A hundred robots a year need a fixed mast that carries a camera head and stands over a lidar. From the base plate's top: the lidar on the axis is 87 mm across and 60 high, and looks out between 9 and 47 mm; as little as possible may stand in its view, least of all straight ahead, behind or to the sides. The plate has four holes for M5 screws from below, on a radius of 86 mm, on the diagonals. A cap closes the top at 271 mm on a gasket 0.85 thick when squeezed, with four M4 screws on a radius of 61.5, also on the diagonals. A camera drive hangs up to 85 mm below the cap and reaches 48 mm to one side. The head may be pushed down with 100 N, 81 mm off the axis. Outdoors.

The mast is a hollow tower on four legs. Milling it from solid would start from a block of about 22 kg, so it is sand cast in A356 round a core, and only its faces and threads are machined.

The legs stand on the diagonals and are 27 mm wide. Each hides 19° from the lidar and leaves the four main directions open. The windows are 101 mm high, with 17 mm radii where the legs run into the tower.

The load hardly matters: 8.1 N m across feet 172 mm apart is 47 N a leg, and a quarter of the push itself makes it 72 N on the worst one. Threads and casting set the walls. The feet are 12 mm thick, so an M5 thread keeps 3.5 mm each side at its mouth and, as the leg leans inward, 2.5 mm on the outside at its end, 12 mm up; above the windows the walls are about 5 mm. The tower narrows from 184 to 139 mm across its corners and still clears the drive. Four bosses inside the rim take the M4 threads, and slope off underneath.

The model, in CadQuery:

```python
"""Mast. Its axis is z; the base plate's top, from which the brief measures, lies at z = 490."""

import math
import cadquery as cq

PITCH = {3: 0.5, 4: 0.7, 5: 0.8, 6: 1, 8: 1.25, 10: 1.5}
GASKET_SET = 0.85
MAST_FOOT, MAST_TOP, WINDOW_TOP, LEG_W, ARCH_R = 490, 761, 591, 27, 17
MAST_PLANS = [(MAST_FOOT, 92, 25, 87), (MAST_TOP, 69.5, 12, 61)]  # z, to the corner flat, its half width, to the bowed face
MAST_ROOMS = [(MAST_FOOT - 6, 80, 20, 82), (WINDOW_TOP + 10, 77.3, 18, 71.5), (MAST_TOP + 3, 64.8, 10.4, 56.3)]  # the legs thicken toward their feet
LEG_SCREW_R = 86
CAP_SCREW_R = 61.5
MAST_RIM = MAST_TOP - GASKET_SET


def tapped(d, depth):
    """A blind tapped hole from z = 0 downward, with its core hole and the drill's point."""
    core, deep = (d - PITCH[d]) / 2, depth + 2 * PITCH[d]
    return (
        cq.Workplane("XZ")
        .polyline([(0, 0), (d / 2, 0), (d / 2, -depth), (core, -depth), (core, -deep), (0, -deep - 0.6 * core)])
        .close()
        .revolve(360, (0, 0, 0), (0, 1, 0))
    )


def at_corners(part, radius, z):
    """The part at each of the four corners, its x pointing outward."""
    return (
        cq.Workplane("XY", origin=(0, 0, z))
        .polarArray(radius, 45, 360, 4)
        .eachpoint(lambda loc: part.val().moved(loc), True)
    )


def mast_plan(z, flat, half, bow):
    """Four bowed faces between four corner flats."""
    near, far = (flat - half) / math.sqrt(2), (flat + half) / math.sqrt(2)
    plan = cq.Workplane("XY", origin=(0, 0, z)).moveTo(far, -near)
    for c, s in ((1, 0), (0, 1), (-1, 0), (0, -1)):
        b, d, e = [(c * x - s * y, s * x + c * y) for x, y in ((bow, 0), (far, near), (near, far))]
        plan = plan.threePointArc(b, d).lineTo(*e)
    return plan.close().val()


def mast_loft(plans):
    return cq.Workplane(obj=cq.Solid.makeLoft([mast_plan(*p) for p in plans], True))


def mast_room():
    """What the core leaves: the inside, less four bosses under the cap, and the four windows."""
    windows = cq.Workplane("XY", origin=(0, 0, WINDOW_TOP - 150)).box(300, 300, 150, centered=(True, True, False))
    x = LEG_W / 2
    leg = (
        cq.Workplane("XZ")
        .moveTo(-x, WINDOW_TOP - 160)
        .lineTo(x, WINDOW_TOP - 160)
        .lineTo(x, WINDOW_TOP - ARCH_R)
        .tangentArcPoint((x + ARCH_R, WINDOW_TOP), relative=False)
        .lineTo(50, WINDOW_TOP)
        .lineTo(50, WINDOW_TOP + 20)
        .lineTo(-50, WINDOW_TOP + 20)
        .lineTo(-50, WINDOW_TOP)
        .lineTo(-x - ARCH_R, WINDOW_TOP)
        .tangentArcPoint((-x, WINDOW_TOP - ARCH_R), relative=False)
        .close()
        .extrude(220, both=True)
    )
    for turn in (45, 135):
        windows = windows.cut(leg.rotate((0, 0, 0), (0, 0, 1), turn))
    return (
        mast_loft(MAST_ROOMS)
        .cut(at_corners(mast_boss(), CAP_SCREW_R, MAST_TOP + 3))
        .union(windows)
    )


def mast_boss():
    """A boss that hangs from z = 0, its underside sloping at 45 degrees."""
    slope = (
        cq.Workplane("XZ")
        .polyline([(-10, 1), (10, 1), (10, -34), (-10, -14)])
        .close()
        .extrude(20, both=True)
    )
    return (
        cq.Workplane("XY")
        .polyline([(-4.5, 4), (8, 15), (8, -15), (-4.5, -4)])
        .close()
        .extrude(-34)
        .edges("|Z")
        .fillet(3)
        .intersect(slope)
    )


mast = (
    mast_loft(MAST_PLANS)
    .cut(mast_room())
    .cut(cq.Workplane("XY", origin=(0, 0, MAST_RIM)).box(300, 300, 10, centered=(True, True, False)))
    .cut(at_corners(tapped(4, 12), CAP_SCREW_R, MAST_RIM))
    .cut(at_corners(tapped(5, 12).rotate((0, 0, 0), (1, 0, 0), 180), LEG_SCREW_R, MAST_FOOT))
)

result = mast
```
